Behind a robot's front door this part carries the forward-looking sensors and braces two upright 20 mm square posts. With x from the middle and heights above the floor, in mm: the posts have M4 threads at x = ±70, heights 400, 700 and 1,000; a depth camera (661), a radar (822) and a camera (905) sit at x = 0, each with M3 screws at ±25 and a plug up to 14 across behind it; two M8 lift switches point backward at x = 46, heights 543 and 1,008, and their leads turn back through it 25 lower; a cable-chain bracket behind takes M4 screws at x = −50, heights 750 and 770; an M3 standoff goes at x = 0, height 505. A stop switch's contacts, 38 wide, pass through between 995 and 1,024. The frame's plates leave heights 361 to 1,040 free. Indoors, dry; 300 a year.

One flat sheet can hold every sensor at its height and stiffen the posts as a shear panel. I laser-cut it from 3 mm 5052-H32. That thickness takes the M3 threads directly, so sensors screw on from the front without nuts.

- It is 160 mm wide, flush with the outer faces of the posts, and runs from 375 to 1,030 mm. It stays clear of both frame plates.
- Behind each sensor a 17 mm hole takes a nylon bush with a 14 mm bore, so the plug passes and the lead does not chafe.
- The switches screw into M8 × 1 threads, and a nut locks each. A 12 mm hole below each takes the lead back through a grommet.
- At the top a notch, 68 wide and 70 deep, lets the stop switch's contacts and their lead through, and is open upward.

CAD program (build123d, mm):

```python
"""Sensor panel, seen from the front: x runs to the right from the middle, and y up from the lower edge, 375 above the floor. z = 0 lies on the posts."""

from build123d import *

CAMERA_Z = 905
DEPTH_Z = 661
STROKE = 465
NECK_END = 1480
TUBE_L = 437
HOLDER_H = 14
LAMP_SPAN = TUBE_L + 2 * HOLDER_H + 1
CLEAR = {2.9: 3.2, 3: 3.4, 3.5: 3.8, 4: 4.5, 5: 5.5, 6: 6.6, 8: 8.5, 10: 10.5}
POST_X = 70
PANEL_T, PANEL_W, PANEL_Z, PANEL_TOP, PANEL_SCREW_ZS = 3, 160, 375, 1030, (400, 700, 1000)
STOP_RELIEF = (68, 70)
STANDOFF_Z = 505
SCREW_AT = (46, -112)
NECK_Z = NECK_END - LAMP_SPAN
CARRIAGE_T = 12
CARRIAGE_Z = NECK_Z - CARRIAGE_T
CHAIN_AT = (-50, -29)
CHAIN_FIXED_Z = 745
CHAIN_END, CHAIN_END_SCREW = (18, 30, 24), 10
SWITCH_D = 8
SWITCH_LEAD_DROP = 25
LIFT_SWITCH_ZS = (CARRIAGE_Z + CARRIAGE_T / 2 - STROKE, CARRIAGE_Z + CARRIAGE_T / 2)
PRESENCE_Z = 822
GAS_Z = 396
SENSOR_SCREW = (25, 0)
SENSOR_LEAD = 12
PANEL_BUSH = (14, 17, 4, 20)
SIDES = (-1, 1)


def holes(points, d):
    """Round holes in the sketch that is being built."""
    with Locations(*points):
        Circle(d / 2, mode=Mode.SUBTRACT)


def pair(x, y=0, at=(0, 0)):
    """Two points on opposite sides of a middle."""
    return [(at[0] + s * x, at[1] + s * y) for s in SIDES]


def shifted(points, by):
    return [(x + by[0], y + by[1]) for x, y in points]


def on_panel(x, *heights):
    return [(x, z - PANEL_Z) for z in heights]


PANEL_SCREWS = [p for s in SIDES for p in on_panel(s * POST_X, *PANEL_SCREW_ZS)]
SENSORS, BACK_SENSORS = on_panel(0, CAMERA_Z, DEPTH_Z, PRESENCE_Z), on_panel(0, GAS_Z, PRESENCE_Z)
SENSOR_SCREWS, BACK_SENSOR_SCREWS = ([p for at in places for p in pair(*SENSOR_SCREW, at)] for places in (SENSORS, BACK_SENSORS))
LIFT_SWITCHES = on_panel(SCREW_AT[0], *LIFT_SWITCH_ZS)
LIFT_SWITCH_LEADS = shifted(LIFT_SWITCHES, (0, -SWITCH_LEAD_DROP))
CHAIN_FIXED = on_panel(CHAIN_AT[0], CHAIN_FIXED_Z + CHAIN_END[1] / 2)
STANDOFF_AT = on_panel(0, STANDOFF_Z)

with BuildPart() as panel:
    with BuildSketch():
        RectangleRounded(PANEL_W, PANEL_TOP - PANEL_Z, 3, align=(Align.CENTER, Align.MIN))
        with Locations(*on_panel(0, PANEL_TOP)):
            RectangleRounded(STOP_RELIEF[0], 2 * STOP_RELIEF[1], 10, mode=Mode.SUBTRACT)
        holes(PANEL_SCREWS + pair(0, CHAIN_END_SCREW, *CHAIN_FIXED), CLEAR[4])
        holes(SENSORS, PANEL_BUSH[1])
        holes(LIFT_SWITCH_LEADS, SENSOR_LEAD)
        holes(SENSOR_SCREWS + STANDOFF_AT, 3)
        holes(LIFT_SWITCHES, SWITCH_D)
    extrude(amount=PANEL_T)

result = panel.part
```
